- Locks a camera's ball joint: a side screw pushes this part, and this part pushes the ball.
- Datum: the ball's centre, with z along the housing's bore away from the mouth.
- Ball: 17 mm, chrome-plated steel, held at the mouth by a lip. Opposite its stem it has a flat, 7.8 mm from its centre.
- Housing bore: 17.2 mm, clear up to z = 23.5.
- Side screw: M4, square to the bore at z = 18.5. Its flat tip is 3.2 mm across and stops 6 mm from the bore's axis when tight.
- The camera head weighs about 0.1 kg and hangs 35 mm from the ball's centre. It must stay put even when swung out level.
- It must not scratch the ball, and the joint should move smoothly when eased.
- 2,000 a year.

A screw from the side has to make a push along the bore, so the cup's rear is a 45° cone. The tip's edge bears on it at z = 16.9 and wedges the cup forward.

The front is also a 45° cone. It touches the 17 mm ball in a ring of 12 mm diameter, clear of its own edges, and so centres itself. When the stem leans halfway out of the mouth, the ball's flat takes about a fifth of this ring, and the rest still holds the ball. Friction on the rings where cup and lip touch the ball has a mean lever of at least 6 mm, whichever way the head turns. The head's 35 N mm needs 35 / (0.2 × 6) = about 29 N of contact force, shared between cup and lip, which a hand-turned M4 screw gives easily.

Acetal slides well and is softer than chrome, so it spares the ball. The cup is injection moulded and parted at its rim. It is 16.9 mm across, 0.3 mm less than the bore, so it moves freely but cannot tip far. The inside is hollowed to leave walls of 2.3 to 2.9 mm, which cool evenly and do not sink at the cones.

The part in build123d (millimetres):

```python
"""Pressure cup. The wing screw's tip wedges it against the ball, whose middle is at z = 0"""

import math
from build123d import *

BALL_D = 17
BALL_SUNK = 5.5
WING_AT = 24


def revolved(profile):
    """The solid of a profile of (radius, z) points about Z; a third number rounds that corner."""
    with BuildPart() as solid:
        with BuildSketch(Plane.XZ) as section:
            Polygon(*[p[:2] for p in profile], align=None)
            for r, z, radius in (p for p in profile if len(p) > 2):
                fillet(section.vertices().sort_by_distance((r, z, 0))[0], radius)
        revolve(axis=Axis.Z)
    return solid.part


WING_TIP = 6  # the wing screw's tip, from the socket's axis

r, ramp = BALL_D / 2 - 0.05, WING_AT - BALL_SUNK - 1.6 + WING_TIP
reach = BALL_D / 2 * math.sqrt(2)
with BuildPart() as cup:
    add(revolved([(7.4, reach - 7.4), (r, reach - 7.4), (r - 0.15, ramp - r + 0.15), (3, ramp - 3), (0, ramp - 3), (0, ramp - 5.5), (2.2, ramp - 5.5), (5.4, ramp - 8.7), (5.6, reach - 5.6)]))

result = cup.part
```
